Between cylinder and head of a dry vacuum pump, this plate carries both reed valves: 0.15 mm strips, 10 mm wide, each held by one M3 screw 19 mm from its port's centre. Thread-locker seals these screws' holes, which run right through the plate. From the cylinder's axis, the sleeve below has a 60 mm bore and a 68 mm rim sealed by a 62 x 2 mm O-ring; M5 head screws pass at x and y = ±33 mm, and a 2 mm spring pin at (33, 26.8) enters head and case. The piston has a well for the inlet screw at its centre and falls away first toward -y; the head's wall between inlet (-y) and exhaust runs along y = 6 and x = -14, or turned half round in the other cylinder. The head's gasket, 1.5 mm wide, follows that wall and a circle of 39 mm radius. Each stroke sweeps 39.6 cm³ at 1,400 rpm, dead space must stay under 6% of it, and 40,000 plates are needed a year.

Two valves and two seals share one flat plate. It is die-cast in A380, and both faces are milled: the gasket seals on the upper one, and the lower one sits flat on sleeve and case. The reeds seal on the floors of their pockets, so these are milled too.

- **Inlet:** the screw sits at the centre, over the piston's well. The 7 mm port is at (0, -19), where the crown drops away first and gives the reed room.
- **Exhaust:** the screw is at (-15, 17) and the port at (4, 17). Both ports stay on their own side of the head's wall in either position, so one plate fits both cylinders.
- **Dead space:** the exhaust hole stays full of air under its reed. The 5.5 mm plate leaves it 5.2 mm deep; at 6 mm across it holds 0.15 cm³, 0.4% of the stroke.
- **Pockets:** 0.3 mm deep, they stop each reed from turning on its single screw.
- **O-ring groove:** 1.55 mm deep, for about 22% squeeze.
- **Pin hole:** the square of screws allows four positions, the pin only one.

The model, in FreeCAD:

```python
"""Valve plate."""

import math
import FreeCAD as App
import Part
from FreeCAD import Vector

STOCK = 0.5
FLANGE_R = 42.5
SCREW_XY, EAR_R = 33, 6
PLATE_T, HEAD_SCREW_HOLE = 5.5, 5.5
PIN_AT = (33, 26.8)
PIN_D = 2
SEAL_R = 32.8
SEAL_W = 2.6
SEAL_DEPTH = 1.55
REED_W = 10
REED_L = 19
REED_SEAT = 0.3
INLET_PORT = 7
EXHAUST_PORT = 6
EXHAUST_SCREW = (-15, 17)
HEAD_SCREWS = [(x, y) for x in (-SCREW_XY, SCREW_XY) for y in (-SCREW_XY, SCREW_XY)]


def head_outline(z):
    # the 2 degree draft starts at the underside of the stock
    inset = (z + STOCK) * math.tan(math.radians(2))
    flange_r = FLANGE_R - inset
    ear_r = EAR_R - inset
    fillet_r = 4 + inset

    # one ear along +x, with its fillets into the flange
    ear_x = math.sqrt(2) * SCREW_XY
    fillet_y = EAR_R + 4
    fillet_x = math.sqrt((FLANGE_R + 4) ** 2 - fillet_y ** 2)
    a = math.atan2(fillet_y, fillet_x)
    mid = (a + math.pi + 1.5 * math.pi) / 2
    mid_x = fillet_x + fillet_r * math.cos(mid)
    mid_y = fillet_y + fillet_r * math.sin(mid)
    points = [
        Vector(flange_r * math.cos(a), -flange_r * math.sin(a), z),
        Vector(mid_x, -mid_y, z),
        Vector(fillet_x, -ear_r, z),
        Vector(ear_x, -ear_r, z),
        Vector(ear_x + ear_r, 0, z),
        Vector(ear_x, ear_r, z),
        Vector(fillet_x, ear_r, z),
        Vector(mid_x, mid_y, z),
        Vector(flange_r * math.cos(a), flange_r * math.sin(a), z),
        Vector(flange_r * math.sqrt(0.5), flange_r * math.sqrt(0.5), z),
        Vector(flange_r * math.sin(a), flange_r * math.cos(a), z),
    ]

    edges = []
    for angle in (45, 135, 225, 315):
        turn = App.Rotation(Vector(0, 0, 1), angle)
        p = [turn.multVec(point) for point in points]
        edges += [
            Part.Arc(p[0], p[1], p[2]).toShape(),
            Part.LineSegment(p[2], p[3]).toShape(),
            Part.Arc(p[3], p[4], p[5]).toShape(),
            Part.LineSegment(p[5], p[6]).toShape(),
            Part.Arc(p[6], p[7], p[8]).toShape(),
            Part.Arc(p[8], p[9], p[10]).toShape(),
        ]
    return Part.Wire(edges)


# under the plate, at the front: the side of the crown that falls first
INLET_REED = App.Placement(
    Vector(0, 0, REED_SEAT),
    App.Rotation(Vector(1, 0, 0), 180) * App.Rotation(Vector(0, 0, 1), 90),
)
EXHAUST_REED = App.Placement(Vector(*EXHAUST_SCREW, PLATE_T - REED_SEAT), App.Rotation())


def reed_pocket():
    r = (REED_W + 0.4) / 2
    slot = Part.Wire([
        Part.LineSegment(Vector(0, -r, 0), Vector(REED_L, -r, 0)).toShape(),
        Part.Arc(Vector(REED_L, -r, 0), Vector(REED_L + r, 0, 0), Vector(REED_L, r, 0)).toShape(),
        Part.LineSegment(Vector(REED_L, r, 0), Vector(0, r, 0)).toShape(),
        Part.Arc(Vector(0, r, 0), Vector(-r, 0, 0), Vector(0, -r, 0)).toShape(),
    ])
    return Part.Face(slot).extrude(Vector(0, 0, REED_SEAT))


plate = Part.makeLoft([head_outline(0), head_outline(PLATE_T)], True, True)

for x, y in HEAD_SCREWS:
    plate = plate.cut(Part.makeCylinder(HEAD_SCREW_HOLE / 2, PLATE_T, Vector(x, y, 0)))
plate = plate.cut(Part.makeCylinder(PIN_D / 2, PLATE_T, Vector(*PIN_AT, 0)))

seal = Part.makeCylinder(SEAL_R + SEAL_W / 2, SEAL_DEPTH)
seal = seal.cut(Part.makeCylinder(SEAL_R - SEAL_W / 2, SEAL_DEPTH))
plate = plate.cut(seal)

for seat, port in ((INLET_REED, INLET_PORT), (EXHAUST_REED, EXHAUST_PORT)):
    tools = [
        reed_pocket(),  # a shallow pocket keeps the reed from turning
        Part.makeCylinder(3 / 2, 2 * PLATE_T, Vector(0, 0, -PLATE_T)),  # M3
        Part.makeCylinder(port / 2, 2 * PLATE_T, Vector(REED_L, 0, -PLATE_T)),
    ]
    for tool in tools:
        plate = plate.cut(tool.transformed(seat.toMatrix()))

result = plate
Part.show(result)
```
